Two equal gears make both rollers of a solder wire feeder turn together, and this is one of them. It sits on a roller's 14.03 mm seat against a shoulder; measured from that shoulder, a moving arm begins 5.2 mm away. The axes are 20 mm apart at the stop, up to 20.6 mm with wire between the rollers, and 21.2 mm when they are opened for threading, where the teeth must not lose each other. The motor can stall with 0.45 N·m, speed is at most 50 rpm, and flux dust gets in. At two per robot, 600 are needed a year.

The opened distance decides the tooth size. With module 0.8 and 25 teeth the pitch circle is 20 mm and the usual outside 21.6 mm, so at 21.2 mm the teeth still overlap by 0.4 mm. With module 0.5 and 40 teeth the outside would be 21.0 mm, and they would part.

With the thickest wire that outside falls short. At 20.6 mm the path of contact would be 2 x √(10.8² - 9.397²) - √(20.6² - 18.794²) = 2.21 mm, but the teeth follow each other every 2.36 mm. The contact ratio would be 0.94, so between pairs the drive would hang on the tips' edges, which wear. I therefore make the outside 21.8 mm: the ratio is 2.61 / 2.36 = 1.11, and 0.1 mm stays free at the roots when the axes are 20 mm apart. Opened to 21.2 mm, the teeth overlap by 0.6 mm.

Width is 4 mm, which leaves 1.2 mm to the arm. At stall the tooth force is 0.45 N·m / 10 mm = 45 N, and the root stress of these taller teeth about 45 / (4 x 0.8 x 0.32) = 44 MPa, which brass carries.

I turn the blank from C360, which cuts cleanly, hob the teeth and nickel plate it against flux. Teeth are thinned by 0.08 mm, so the pair doesn't bind at the closest distance. The 14 mm bore is 0.03 mm tight on the roller, so no key or screw is needed, and 2 mm of metal remains between bore and tooth roots.

The model, in FreeCAD:

```python
"""Feed gear."""

import math

import FreeCAD as App
import Part
from FreeCAD import Vector

GEAR_MODULE = 0.8
GEAR_TEETH = 25
GEAR_OUTSIDE = 21.8  # 0.2 over the usual, so that the teeth still hand over with the axes 20.6 apart
GEAR_W = 4
GEAR_BORE = 14
GEAR_BACKLASH = 0.08

pitch = GEAR_MODULE * GEAR_TEETH / 2
base, root, top = pitch * math.cos(math.radians(20)), pitch - 1.25 * GEAR_MODULE, GEAR_OUTSIDE / 2


def flank(radius, tooth, side):
    unroll = lambda r: math.sqrt(max(r / base, 1) ** 2 - 1) - math.acos(min(base / r, 1))
    half = (math.pi * GEAR_MODULE / 2 - GEAR_BACKLASH) / (2 * pitch) + unroll(pitch) - unroll(radius)
    angle = 2 * math.pi * tooth / GEAR_TEETH + side * half
    return Vector(radius * math.cos(angle), radius * math.sin(angle), 0)


edges = []
for k in range(GEAR_TEETH):
    edges += [
        Part.LineSegment(flank(root, k, -1), flank(base, k, -1)).toShape(),
        Part.Arc(flank(base, k, -1), flank(pitch, k, -1), flank(top, k, -1)).toShape(),
        Part.LineSegment(flank(top, k, -1), flank(top, k, 1)).toShape(),
        Part.Arc(flank(top, k, 1), flank(pitch, k, 1), flank(base, k, 1)).toShape(),
        Part.LineSegment(flank(base, k, 1), flank(root, k, 1)).toShape(),
        Part.LineSegment(flank(root, k, 1), flank(root, k + 1, -1)).toShape(),
    ]

gear = Part.Face(Part.Wire(edges)).extrude(Vector(0, 0, GEAR_W))
gear = gear.cut(Part.makeCylinder(GEAR_BORE / 2, GEAR_W))

result = gear
Part.show(result)
```
